A small ABS tub on a hand tool holds sharp glass offcuts. It needs a cover that stays shut when the tool is turned over, yet opens with one finger.

Datum: hinge axis where it meets the tool's side face; x forward, y outward, z up.
- Tub's rim: flat at z = 0, from x = 2.1 to 27.4 and y = 0 to 21.5, walls 1.5 mm. No slit may be left for splinters.
- The tool's side face stands at y = 0 up to z = 1.
- Hinge pin: 1.46 mm across, from y = 3.6 to 19.6, fixed in the tub's knuckle, which takes y = 8.2 to 15. It is held there by a knurl at its middle, 1.6 mm across and 3 mm long, and is pushed in from the outer end, through the cover's knuckle.
- Inside each flank of the tub is a bead, 0.5 mm in radius and 6 mm long, at x = 22, z = -5. Its crest is 8.75 mm from y = 10.75.
- It must open past 90°.

Quantity: 4,000 a year.

The cover needs springy snaps and hinge knuckles in one piece, so I mould it in ABS. A 2 mm plate lies on the rim and keeps 0.2 mm off the tool's side.

Two tongues hang inside the tub at x = 22, each 5 mm wide, 6.3 mm long and about 1 mm thick. A round nub on each passes under the bead with 0.25 mm of overlap. Bending by that much strains the root by 1.5 x 1 x 0.25 / 5.65² = 1.2%, which ABS takes repeatedly.

The front edge bulges 3 mm past the tub as a finger tab, with three low grip ribs behind it. The top edges are rounded by 0.5 mm.

Two knuckles, each 4.4 mm long, stand 0.2 mm clear of the tub's own. Their 1.65 mm bores turn freely on the pin, and let its 1.6 mm knurl pass the outer knuckle with 0.05 mm to spare. Bores of 1.55 mm would fit the pin more closely, but are 0.05 mm too tight for the knurl, which would score the outer one. The nubs and bores lie across the mould's opening, so the tool needs side cores there.

CAD program (FreeCAD, mm):

```python
"""Box cover."""

import FreeCAD as App
import Part
from FreeCAD import Vector
from math import radians, sqrt, tan

BOX_REAR = 2.1
BOX_FRONT = 27.4
BOX_W = 21.5
BOX_WALL = 1.5
BOX_TAPER = 2.5
BOX_R = 2
BOX_KNUCKLE_R, BOX_PIN_Y, BOX_PIN_L, BOX_KNUCKLE_L = 1.9, 11.6, 16, 6.8
COVER_T, COVER_GAP, THUMB_R, THUMB_OUT, PANEL_X, PANEL_L, RIB_X, RIB_PITCH = 2, 0.2, 8, 3, 11.5, 16, 24, 1.8
COVER_BORE = 1.65  # the pin's 1.6 mm knurl passes through the outer knuckle
TONGUE_X, TONGUE_L, TONGUE_W, TONGUE_T = 22, 6.3, 5, 1  # the cover snaps shut by a tongue inside each side wall
NUB_Z = -5.65
BEAD_R = 0.5
BEAD_H = 0.25
COVER_Y = (COVER_GAP + BOX_W) / 2
TONGUE_Y = BOX_W / 2 - BOX_WALL + NUB_Z * tan(radians(BOX_TAPER)) - BEAD_H  # from the box's middle to a tongue's face and a bead's crest
SIDES = (-1, 1)


def upright_edges(shape):
    return [e for e in shape.Edges if abs(e.tangentAt(e.FirstParameter).z) > 0.99]


# the cylinder's seam is turned to the rear, inside the cover
thumb_center = Vector(BOX_FRONT + THUMB_OUT - THUMB_R, COVER_Y, 0)
thumb = Part.makeCylinder(THUMB_R, COVER_T, thumb_center).rotated(thumb_center, Vector(0, 0, 1), 180)

cover = Part.makeBox(BOX_FRONT - BOX_REAR, BOX_W - COVER_GAP, COVER_T, Vector(BOX_REAR, COVER_GAP, 0))
cover = cover.makeFillet(BOX_R, upright_edges(cover))
cover = cover.fuse(thumb).removeSplitter()
top = max(cover.Faces, key=lambda f: f.CenterOfMass.z)
cover = cover.makeFillet(0.5, top.Edges)

panel = Part.makeBox(
    PANEL_L, PANEL_L, 0.3, Vector(PANEL_X - PANEL_L / 2, COVER_Y - PANEL_L / 2, COVER_T - 0.3)
)
panel = panel.makeFillet(0.8, upright_edges(panel))
cover = cover.cut(panel)

# grip ribs
rib_r = RIB_PITCH / 4
rib_y = PANEL_L / 2 - rib_r  # from the rib's middle to the centre of its round end
p1 = Vector(RIB_X + rib_r, COVER_Y - rib_y, COVER_T)
p2 = Vector(RIB_X + rib_r, COVER_Y + rib_y, COVER_T)
p3 = Vector(RIB_X - rib_r, COVER_Y + rib_y, COVER_T)
p4 = Vector(RIB_X - rib_r, COVER_Y - rib_y, COVER_T)
outline = Part.Wire([
    Part.LineSegment(p1, p2).toShape(),
    Part.Arc(p2, Vector(RIB_X, COVER_Y + PANEL_L / 2, COVER_T), p3).toShape(),
    Part.LineSegment(p3, p4).toShape(),
    Part.Arc(p4, Vector(RIB_X, COVER_Y - PANEL_L / 2, COVER_T), p1).toShape(),
])
rib = Part.Face(outline).extrude(Vector(0, 0, 0.3))
ribs = [rib.translated(Vector(i * RIB_PITCH, 0, 0)) for i in (-1, 0, 1)]
cover = cover.multiFuse(ribs).removeSplitter()

# each tongue's nub snaps under a bead
x = TONGUE_X - TONGUE_W / 2
y = BOX_W / 2 + TONGUE_Y
outline = Part.makePolygon([
    Vector(x, y - TONGUE_T - 0.1, 0),
    Vector(x, y - TONGUE_T, -TONGUE_L),
    Vector(x, y, -TONGUE_L),
    Vector(x, y, 0),
    Vector(x, y - TONGUE_T - 0.1, 0),
])
tongue = Part.Face(outline).extrude(Vector(TONGUE_W, 0, 0))
nub = Part.makeCylinder(BEAD_R, TONGUE_W, Vector(x, y + BEAD_H - BEAD_R, NUB_Z), Vector(1, 0, 0))
tongue = tongue.fuse(nub).removeSplitter()
cover = cover.fuse(tongue).fuse(tongue.mirror(Vector(0, BOX_W / 2, 0), Vector(0, 1, 0)))
cover = cover.removeSplitter()

knuckle_l = (BOX_PIN_L - BOX_KNUCKLE_L) / 2 - COVER_GAP
for s in SIDES:
    y = BOX_PIN_Y + s * (BOX_KNUCKLE_L / 2 + COVER_GAP)
    p1 = Vector(0, y, BOX_KNUCKLE_R)
    p2 = Vector(BOX_REAR + 1, y, BOX_KNUCKLE_R)
    p3 = Vector(BOX_REAR + 1, y, 0)
    p4 = Vector(BOX_KNUCKLE_R, y, 0)
    outline = Part.Wire([
        Part.LineSegment(p1, p2).toShape(),
        Part.LineSegment(p2, p3).toShape(),
        Part.LineSegment(p3, p4).toShape(),
        Part.Arc(p4, Vector(-BOX_KNUCKLE_R / sqrt(2), y, -BOX_KNUCKLE_R / sqrt(2)), p1).toShape(),
    ])
    knuckle = Part.Face(outline).extrude(Vector(0, s * knuckle_l, 0))
    bore = Part.makeCylinder(COVER_BORE / 2, knuckle_l, Vector(0, y, 0), Vector(0, s, 0))
    cover = cover.fuse(knuckle.cut(bore)).removeSplitter()

result = cover
Part.show(result)
```
